Eight cylinder stands have to be screwed to each side of a suction gripper, and the tube they sit on has only a 3 mm wall. We want something on top of it that gives them a level seat and sound M6 threads. The tube is 60 mm wide and 2,300 long, with corners rounded to 6 mm and a 6.6 mm clearance hole under each screw. Its ends are mitred at 45 degrees and welded to cross tubes of the same height, so its inner side is only 2,180 long.

Stations are 300 mm apart, from -1,050 to 1,050 about the middle, each with four screws at ±15 across and ±45 along. Three more M6 screws for a shelf lie on the centre line at -355, -300 and -245. A stand can pull 690 N, 110 mm outboard of the centre line. On one side, two ears with feet 46 mm wide also stand here and bring 4.7 kN from the tilt cylinder. Sixty a year.

In the tube's wall an M6 screw would have three turns of thread. A strip 6 mm thick gives it six, one full diameter. When a stand pulls 690 N outboard, its two inner screws take about 0.7 kN each, which such a thread holds easily.

I use bright flat bar in S235, 50 x 6 mm, because it comes straight and flat enough to seat the stands without milling. The 50 mm width takes the ears' 46 mm feet and leaves 5 mm on each side for the weld. That is the round of the tube's corner: the flat on top is only 48 mm wide, so the strip's edges stand 1 mm over the round. The gap under them is less than 0.1 mm, and a plain fillet weld onto the round closes it.

It is sawn to 2,220 mm, which puts 15 mm beyond the last screws. At each end its inner corner reaches 15 mm past the mitre, so the weld there is ground flush before the strip goes on. All 35 holes are drilled and tapped after welding, so shrinkage doesn't spoil their pitch. Both sides get the same pattern, so there is one part to stock.

The part in CadQuery (millimetres):

```python
"""Stand pad."""

import cadquery as cq


def four(x, y):
    return [(-x, -y), (x, -y), (x, y), (-x, y)]


def row(first, pitch, count):
    return [first + k * pitch for k in range(count)]


FRAME_U = 195
CUP_VS = row(-1050, 300, 8)
STAND_PAD = (50, 2220, 6)  # takes the threads of the stands
STAND_HOLES = four(15, 45)
VALVE_BOX_V = -300
OUTRIGGER_HOLES = [(FRAME_U, v) for v in (-55, 0, 55)]
STAND_PAD_HOLES = [(x, v + y) for v in CUP_VS for x, y in STAND_HOLES] + [(0, VALVE_BOX_V + v) for _, v in OUTRIGGER_HOLES]

result = (
    cq.Workplane("XY")
    .box(*STAND_PAD, centered=(True, True, False))
    .faces(">Z")
    .workplane(origin=(0, 0, 0))
    .pushPoints(STAND_PAD_HOLES)
    .hole(6)
)
```
